An air conduit starts at a bought end sleeve on a robot's upper arm. Please design the short support between the two.

The aluminium casting has an M10 thread, 20 mm long and open to the hollow inside, in a spot face 18 mm wide and 3 mm deep. That spot face is the datum. The end sleeve has a foot 20 mm square with an M8 thread, 13.5 mm deep. It slants, so its low end dips about 2 mm below its own foot, and it must stay at least 5 mm clear of the casting.

The conduit's axis is 26 mm above the foot. Allow for a sideways pull of 100 N there, as when someone grabs the conduit. Drips of water reach this spot. There is no room for a spanner on the support once it is down, but a thin bar can get in. Yearly need: 1,000.

The low end of the sleeve sets the height. Sunk 3 mm, with 2 mm of dip and 5 mm of clearance, the support must be at least 10 mm long. I make the body 14 mm, which leaves almost 9 mm under the sleeve.

It is one turned piece of C360 brass, with a thread at each end. The brass cuts clean threads and needs no paint against the drips. But where it is wet, brass corrodes the aluminium that it touches, and the open M10 hole would let water into the casting. So the lower stud and its shoulder go in with thread sealant. That doesn't set in the open air, so a bead of sealing compound fills the 1 mm gap round the body in the spot face.

The body is 16 mm in diameter, which fits the 18 mm spot face. Below is an M10 stud of 16 mm, above an M8 stud of 12 mm, short enough for the foot's 13.5 mm thread. A relief of 2.5 mm behind each thread lets both shoulders seat fully.

The upper relief, 6 mm thick, is the weakest place: 100 N × 26 mm gives about 120 MPa there. A 5 mm cross hole at mid-height takes a bar for tightening.

The part in CadQuery (millimetres):

```python
"""Conduit post."""

import cadquery as cq

LEAD = 0.5  # lead-in chamfer of seats and spigots

STAY = 16
POST_LENGTH = 14
STAY_RELIEF = 2.5
LOWER_STUD, UPPER_STUD = (10, 16), (8, 12)  # thread and length


def turned(outside):
    """Revolves an outside (radius, height) about the z axis."""
    profile = [(0, outside[0][1]), *outside, (0, outside[-1][1])]
    return cq.Workplane("XZ").polyline(profile).close().revolve(360, (0, 0, 0), (0, 1, 0))


def stay_outside(length):
    lower, upper = (
        [
            (d / 2 - 1, -stud),
            (d / 2, 1 - stud),
            (d / 2, -STAY_RELIEF),
            (d / 2 - 1, -STAY_RELIEF),
            (d / 2 - 1, 0),
            (STAY / 2 - LEAD, 0),
            (STAY / 2, LEAD),
        ]
        for d, stud in (LOWER_STUD, UPPER_STUD)
    )
    return lower + [(r, length - h) for r, h in upper[::-1]]


def tommy_hole(length):
    """Takes the bar that tightens a stay"""
    return (
        cq.Workplane("YZ", origin=(0, 0, length - POST_LENGTH / 2))
        .circle(5 / 2)
        .extrude(STAY, both=True)
    )


result = turned(stay_outside(POST_LENGTH)).cut(tommy_hole(POST_LENGTH))
```
